A small drone shows its flight mode and charge through a panel on its back. Design that panel. Datum: centre of the pocket's floor; y to the tail, z up (mm).

- The pocket in the shell is 19.44 × 26.24 with 3.1 corner radii. The skin round it is curved, about 3.4 above the floor toward the nose and 1.9 at the tail edge. The panel must continue it. It is glued to the pocket's floor, which is open over the middle 10 of the nose edge. The shell is PA6.
- Six mode lamps shine from below, in two rows of three at 4.9 pitch both ways about y 1.2, and five more in a row at y 9.4, x 0, ±2.4 and ±4.8. All must be seen through the panel.
- Inside the panel, parts of the shell stand on the pocket's floor and must be cleared: a light baffle 15.5 × 10.6 round the six lamps, 1.15 high; one 12.8 × 5.6 about y 8.8 round the five, 0.65 high; and two screw bosses 2.9 across at x ±7, y -5, 1.15 high.
- A push button 9.6 × 4.8, corner radius 1.6, comes up at y -8.6. Its flange, 11.2 × 6.4, is pressed upward by a 2.4 N switch and must come to rest at z 1.85.
- Outdoor use, -10 to 40 °C, with knocks.
- Quantity: 1,000,000 a year.

Light has to pass and the piece gets knocked, so it is translucent polycarbonate, injection moulded. It is a hollow cap with side walls 0.97 mm thick and a top skin of 1.05 mm. The even wall limits sink marks on the visible face and spreads the light evenly. The hollow clears the shell's baffles and bosses by 0.15 mm or more.

The outline is 19.2 × 26 mm, which leaves 0.12 mm all round in the pocket, and the sides taper by 1 degree. The top is cut to the same curve as the surrounding skin. Straight inner faces would scrape along the steel as the piece leaves the mould, so they have 1 degree of draft too: the hollow widens toward the foot, and the button's opening and the lamps' recesses widen upward. With walls of a full 1 mm, the drafted hollow would clear the tops of the screw bosses by only 0.13 mm; at 0.97 mm it clears them by 0.16 mm.

The button's opening is 10 × 5.2 mm at its lower edge, 0.2 mm clear of the button on each side. Round it the skin is thickened down to z 1.85, and this collar is the stop for the flange, which bears on it by 0.6 mm all round. Shallow recesses mark the five lamps in the row: one oblong, four round. The gate lies at the foot, where the pocket hides it.

The foot is glued to the pocket's floor, because the switch pushes the panel up. About 70 mm² of it meets the floor, so 2.4 N is a mean stress of 0.03 N/mm², which is little for a glue. It must be free of solvents that crack polycarbonate.

The model, in CadQuery:

```python
"""Mode panel, in the drone's coordinates: the centre of the pocket's floor lies at x 0, y -28, z 44.45."""

import math
import cadquery as cq

SEAM_Z = 25
BACK_ROWS = [
    (-61.9, 35, 8.4, 34.6, 11, 31.6, 11.4), (-61.3, 39.8, 9, 39.3, 11.7, 36.6, 12.2), (-60, 42.6, 9.8, 42, 12.8, 39.1, 13.4),
    (-57.5, 44.5, 10.9, 43.7, 14.3, 40.4, 14.9), (-53, 45.9, 11.6, 45, 15.1, 41.4, 15.6), (-45, 47.2, 11.8, 46.2, 15.3, 42, 15.8),
    (-37, 47.9, 11.8, 46.9, 15.3, 42, 15.9), (-28, 47.9, 11.8, 46.9, 15.6, 40.6, 16.2), (-15, 46.4, 11.8, 45.4, 17.6, 35.4, 18.2),
    (0, 43.7, 11.8, 42.7, 20.4, 30.4, 21), (12, 41.2, 11.8, 40.2, 18.6, 29.8, 19.2), (25, 38.6, 11.8, 37.6, 16, 29.6, 16.5),
    (39, 35.8, 11.4, 34.8, 16, 28.2, 16.5), (48, 33.9, 10.6, 33, 16.4, 27.2, 17), (53, 32.3, 9.6, 31.5, 14.6, 26.8, 15.1),
    (57, 30.2, 8, 29.6, 10.7, 26.5, 11.2), (60.5, 27.6, 5, 27.3, 6.7, 25.6, 7.2)]
PANEL_Y, PANEL_SIZE, PANEL_R, WELL_Z = -28, (19.2, 26), 3, 44.45
MODE_Y = -36.6
MODE_SIZE = (9.6, 4.8)
MODE_STOP_Z = 46.3
LAMP_Y, LAMP_X = -18.6, (-4.8, -2.4, 0, 2.4, 4.8)
BUTTON_GAP = 0.2


def post(x, y, z0, z1, d0, d1):
    """A boss, pin or hole, d0 across at z0 and d1 at z1."""
    return cq.Solid.makeCone(d0 / 2, d1 / 2, z1 - z0, cq.Vector(x, y, z0))


def rounded(size, radius):
    return cq.Sketch().rect(*size).vertices().fillet(radius)


def pad(x, y, z0, z1, size, radius, grow):
    """A block with round corners, of that size at z0 and wider by grow on each side at z1."""
    top = rounded(sized(size, grow), radius + grow).moved(cq.Location((0, 0, z1 - z0)))
    return cq.Workplane("XY", origin=(x, y, z0)).placeSketch(rounded(size, radius), top).loft(ruled=True)


def sized(size, more):
    return size[0] + 2 * more, size[1] + 2 * more


def eased(rows, count, weigh=(0,)):
    """Rows at even steps, on curves through the given ones that never overshoot them."""
    steps = [math.dist([a[i] for i in weigh], [b[i] for i in weigh]) for a, b in zip(rows, rows[1:])]
    rates = [[(v - u) / h for u, v in zip(a, b)] for a, b, h in zip(rows, rows[1:], steps)]
    slopes = [rates[0], *([2 * p * q / (p + q) if p * q > 0 else 0 for p, q in zip(a, b)] for a, b in zip(rates, rates[1:])), rates[-1]]
    out = []
    for i in range(count):
        s, k = i * sum(steps) / (count - 1), 0
        while k < len(steps) - 1 and s > steps[k]:
            s, k = s - steps[k], k + 1
        t, h = s / steps[k], steps[k]
        out.append([(1 + 2 * t) * (1 - t) ** 2 * a + t * (1 - t) ** 2 * h * p + t * t * (3 - 2 * t) * b + t * t * (t - 1) * h * q
                    for a, b, p, q in zip(rows[k], rows[k + 1], slopes[k], slopes[k + 1])])
    return out


def fair(points):
    """A smooth curve inside its control polygon."""
    spans = len(points) - 3

    def near_end(a, b, c):
        return a * (1 / 4) + b * (7 / 12) + c * (1 / 6)

    # where the uniform cubic B-spline of these control points passes its knots
    mid = points[2:-2]
    knots = [points[0], near_end(*points[1:4]),
             *[(a + b * 4 + c) * (1 / 6) for a, b, c in zip(mid, mid[1:], mid[2:])],
             near_end(*points[-2:-5:-1]), points[-1]]
    tangents = [(points[1] - points[0]) * (3 * spans), (points[-1] - points[-2]) * (3 * spans)]
    return cq.Edge.makeSpline(knots, tangents=tangents, parameters=[k / spans for k in range(spans + 1)], scale=False)


def inset(net, wall):
    """The sections of the room behind a skin: each point moves in by the wall within its section; the open edges run on past the skin's."""
    out = []
    for i, row in enumerate(net):
        plane = (row[len(row) // 2] - row[0]).cross(row[-1] - row[0]).normalized()
        plane = plane * math.copysign(1, -plane.cross(row[-1] - row[0]).z)
        before, after = net[max(i - 1, 0)], net[min(i + 1, len(net) - 1)]
        moved = []
        for j, point in enumerate(row):
            a, b = point - row[max(j - 1, 0)], row[min(j + 1, len(row) - 1)] - point
            a, b = (a if j else b).normalized(), (b if j < len(row) - 1 else a).normalized()
            way, run = plane.cross(a + b).normalized(), after[j] - before[j]
            lean = run.dot(way) / run.dot(plane)
            moved.append(point + way * (wall * min(math.hypot(1, lean), 2.2)) + cq.Vector(0, 0, -0.7 * (j in (0, len(row) - 1))))
        out.append(moved)
    return out


def section(row):
    return cq.Wire.assembleEdges([fair(row), cq.Edge.makeLine(row[-1], row[0])])


def lofted(net):
    return cq.Solid.makeLoft([section(row) for row in net])


def both_sides(y, half):
    return [cq.Vector(x, y, z) for x, z in half] + [cq.Vector(-x, y, z) for x, z in half[-2::-1]]


def between(a, b, share):
    return [p + (q - p) * share for p, q in zip(a, b)]


def back(wall=0):
    """The fuselage above the seam, or the room in it."""
    net = []
    for y, crown, crease_x, crease_z, shoulder_x, shoulder_z, foot_x in eased(BACK_ROWS, 44, (0, 1, 6)):
        foot, shoulder, crease = (foot_x, SEAM_Z - 1.7), (shoulder_x, shoulder_z), (crease_x, crease_z)
        net.append(both_sides(y, [foot, between(foot, shoulder, 0.4), between(foot, shoulder, 0.82), shoulder, between(shoulder, crease, 0.28),
                                  between(shoulder, crease, 0.76), crease, (crease_x * 0.86, crease_z + (crown - crease_z) * 0.3), (crease_x * 0.42, crown - 0.12), (0, crown + 0.05)]))
    if wall:
        return lofted([row for row in inset(net, wall) if row[0].y > net[0][0].y + wall])
    return lofted(net)


def mode_opening():
    return pad(0, MODE_Y, MODE_STOP_Z, 50, sized(MODE_SIZE, BUTTON_GAP), 1.6 + BUTTON_GAP, 0.065)


def make_mode_panel():
    """Translucent, so that the lamps shine through it: the status lamp, four for the charge and six for the modes."""
    # 1 degree of draft: the hollow widens toward the foot, the opening and the recesses toward the top
    room = (
        pad(0, PANEL_Y, WELL_Z - 1, 50, sized(PANEL_SIZE, -0.95), PANEL_R - 0.95, -0.115)
        .intersect(cq.Workplane(obj=back(1.05)))
        .cut(pad(0, MODE_Y, MODE_STOP_Z, 50, sized(MODE_SIZE, 1.2), 2.6, 0.065))
    )
    panel = (
        cq.Workplane("XY", origin=(0, PANEL_Y, WELL_Z))
        .placeSketch(rounded(PANEL_SIZE, PANEL_R))
        .extrude(5, taper=1)
        .intersect(cq.Workplane(obj=back()))
        .cut(room)
        .cut(mode_opening())
        .cut(pad(LAMP_X[0], LAMP_Y, WELL_Z + 2.1, 50, (1.8, 1), 0.45, 0.06))
    )
    for x in LAMP_X[1:]:
        panel = panel.cut(cq.Workplane(obj=post(x, LAMP_Y, WELL_Z + 2.1, 50, 1, 1.12)))
    return panel


result = make_mode_panel()
```
